A gearbox and motor hang behind the drum of a cement mixer; design the piece that ties them to the frame. Take the output shaft's axis as datum.

The frame offers two upright 31.75 mm tubes, 295 mm to each side, topping out 113 mm above the axis. The gear case's flat front lies in the plane of the tubes' front faces. It has M8 holes, 20 mm deep, at ±96 mm across and at 40 mm above and 110 mm below the axis.

The shaft passes forward through a 47 mm oil seal, which must be renewable without removing the gearbox. The turning joint ahead comes within 14 mm of the case, or 5.5 mm when the drum is knocked sideways, inside a 65 mm radius. An M4 earth screw is needed beside the case.

The drive weighs 28 kg, centred 130 mm behind the plane, and reacts 620 N m at stall. 2,000 a year.

A flat plate across both tubes is enough: 600 × 236 mm, laser cut from 4.76 mm S235 and welded to the tubes' front faces.

Twist sets the thickness. The overhanging drive puts 275 N × 0.13 m = 36 N m on the plate, half to each side. Between bolts and tube, 4.76 mm steel twists by about 0.3 degrees. A 3.04 mm sheet would give 1.2 degrees, and the motor would visibly droop. The stall torque acts in the plate's own plane, where it is very stiff: about 7 MPa.

The 50 mm centre hole lets the 47 mm seal come out from the front. Four 9 mm holes match the M8 pattern. The plate's thickness leaves about 9 mm to the turning joint, and 0.7 mm when the drum is knocked sideways.

The M4 earth hole, 175 mm across and 45 mm up, is masked when the plate is powder coated, so that the screw finds bare metal.

The part in FreeCAD (millimetres):

```python
"""Drive plate."""

import FreeCAD as App
import Part
from FreeCAD import Vector

PLATE = 4.76
AXIS_Z = 855
PLATE_W, PLATE_BOTTOM, PLATE_TOP, PLATE_HOLE = 600, 700, 936, 50  # the oil seal passes the hole
EARTH_M = 4
MOUNTS = [(x, y) for x in (-96, 96) for y in (40, -110)]
PLATE_EARTH = (175, 45)

plate = Part.makeBox(
    PLATE_W, PLATE_TOP - PLATE_BOTTOM, PLATE, Vector(-PLATE_W / 2, PLATE_BOTTOM - AXIS_Z, 0)
)
plate = plate.makeFillet(3, [e for e in plate.Edges if e.BoundBox.ZLength > PLATE / 2])

holes = [Part.makeCylinder(PLATE_HOLE / 2, PLATE)]
holes += [Part.makeCylinder(4.5, PLATE, Vector(x, y, 0)) for x, y in MOUNTS]
holes.append(Part.makeCylinder(EARTH_M / 2, PLATE, Vector(*PLATE_EARTH, 0)))

result = plate.cut(holes)
Part.show(result)
```
